A green and a red LED tell the rider of a balance board how it is doing, and this part brings their light out through the cover. The cover has a round hole, 12.4 mm across, on its crown. Round the hole on the inside is a flat seat 15.2 mm across, 4.5 mm below the top of the outer skin. Across the board that skin is nearly an ellipse, 37 mm to each side and 32 mm high, and the part should follow it without a step for shoes to catch. The LED board's face lies 3.5 mm below the seat. The LEDs should not show when they are off. It sees rain, sun and shoe soles. Yearly need: 200.

The outer face must follow a curved skin, which is easy to print and awkward to turn, so I print it in smoked resin. The tint hides the LEDs until they light. Bare printed resin yellows and turns brittle in the sun, so I spray the cured top with UV-blocking clear lacquer before the lens is glued in. The coat is about 0.05 mm thick, too thin for a shoe to catch, and the sides and flange are masked so that the adhesive grips bare resin. Soles wear the lacquer off, and it must be renewed when they have; I choose a water-based one, because solvents could craze the plastic cover round it.

It is a solid plug, 12 mm across, which leaves 0.2 mm all round in the hole for adhesive. It stands 4.5 mm above the seat at the crown, and its top is cut to the cover's own curve, so it ends flush when it is turned the right way. Nothing keys it: a quarter turn off, its edge stands 0.3 mm proud, so turn it until a fingertip feels no step but the lacquer's before the adhesive sets.

Below the seat is a flange 15 mm across and 1.2 mm thick. It overlaps the hole by 1.3 mm all round, so a shoe can't lift the lens out and glue has a flat face to hold. It also sets the height. The flange's back stays 2.3 mm from the LED board, enough for flat LEDs. Solid resin leaves no hollow for water to collect in.

The part in CadQuery (millimetres):

```python
"""Indicator lens, drawn in its place on the board: the origin is the middle of the axle, x runs along the axle and z up. The hole's middle is at x = 34, the cover's seat at z = 27.5."""

import math
import cadquery as cq

SKIN = [(2, 31, 31, -31, 2, 2), (14, 31, 31, -31, 2, 2), (30, 35, 32, -33, 2.1, 2.1), (50, 46, 32, -38, 2.5, 2.3), (70, 61, 30, -44, 3.3, 2.5),
        (90, 76, 28, -49, 4.5, 2.7), (110, 87, 27, -52, 5.5, 2.9), (130, 92, 27, -52, 6, 2.9), (150, 92, 27, -52, 6, 2.9), (245, 92, 27, -52, 6, 2.9)]
DRAFT = 0.8
SIGNAL_X, SIGNAL_D, SIGNAL_SEAT_Z = 34, 12, 27.5  # indicator lens
LEANING = math.tan(math.radians(DRAFT))


def skin_section(x, half, top, bottom, above, below, steps=32):
    """The outline of the body across x: two superellipses that meet at the height of the axle, with draft where the sides are flat."""
    edges, draft = [], 1.5 * LEANING * min(1, above - 2)
    for high, power in ((top, above), (bottom, below)):
        turns = [k * math.pi / 400 for k in range(401)]
        fine = [cq.Vector(x, half * math.copysign(abs(math.cos(t)) ** (2 / power), math.cos(t)), high * math.sin(t) ** (2 / power) if 0 < k < 400 else 0) for k, t in enumerate(turns)]
        fine = [cq.Vector(x, p.y * (1 - draft * abs(p.z) / half), p.z) for p in fine]
        run = [0]
        for a, b in zip(fine, fine[1:]):
            run.append(run[-1] + (b - a).Length)
        points = [fine[0]]
        for k in range(1, steps):
            s = run[-1] * k / steps
            i = sum(r <= s for r in run) - 1
            points.append(fine[i] + (fine[i + 1] - fine[i]) * ((s - run[i]) / (run[i + 1] - run[i])))
        points.append(fine[-1])
        ways = [cq.Vector(0, -draft, way * math.copysign(1, high)) * (run[-1] / steps) for way in (1, -1)]
        edges.append(cq.Edge.makeSpline(points, tangents=ways, parameters=list(range(steps + 1)), scale=False))
    return cq.Wire.assembleEdges(edges)


def skin(count=34):
    """The body of a board half as one loft through SKIN."""
    rates = [[(v - u) / (b[0] - a[0]) for u, v in zip(a, b)] for a, b in zip(SKIN, SKIN[1:])]
    slopes = [rates[0], *([2 * p * q / (p + q) if p * q > 0 else 0 for p, q in zip(a, b)] for a, b in zip(rates, rates[1:])), rates[-1]]
    first, last, sections = SKIN[0][0] - 0.5, SKIN[-1][0], []
    for i in range(count):
        x = first + (last - first) * (i / (count - 1)) ** 1.5
        k = min(max(sum(r[0] <= x for r in SKIN) - 1, 0), len(SKIN) - 2)
        h = SKIN[k + 1][0] - SKIN[k][0]
        t = (x - SKIN[k][0]) / h
        ends = zip(SKIN[k], SKIN[k + 1], slopes[k], slopes[k + 1])
        row = [(1 + 2 * t) * (1 - t) ** 2 * a + t * (1 - t) ** 2 * h * p + t * t * (3 - 2 * t) * b + t * t * (t - 1) * h * q for a, b, p, q in ends]
        sections.append(skin_section(x, *row[1:]))
    return cq.Solid.makeLoft(sections)


seat = cq.Workplane("XY", origin=(SIGNAL_X, 0, SIGNAL_SEAT_Z))
flange = seat.circle(SIGNAL_D / 2 + 1.5).extrude(-1.2)
lens = (
    seat.circle(SIGNAL_D / 2)
    .extrude(8)
    .intersect(cq.Workplane(obj=skin()))  # this top gets UV-blocking clear lacquer
    .union(flange)
)

result = lens
```
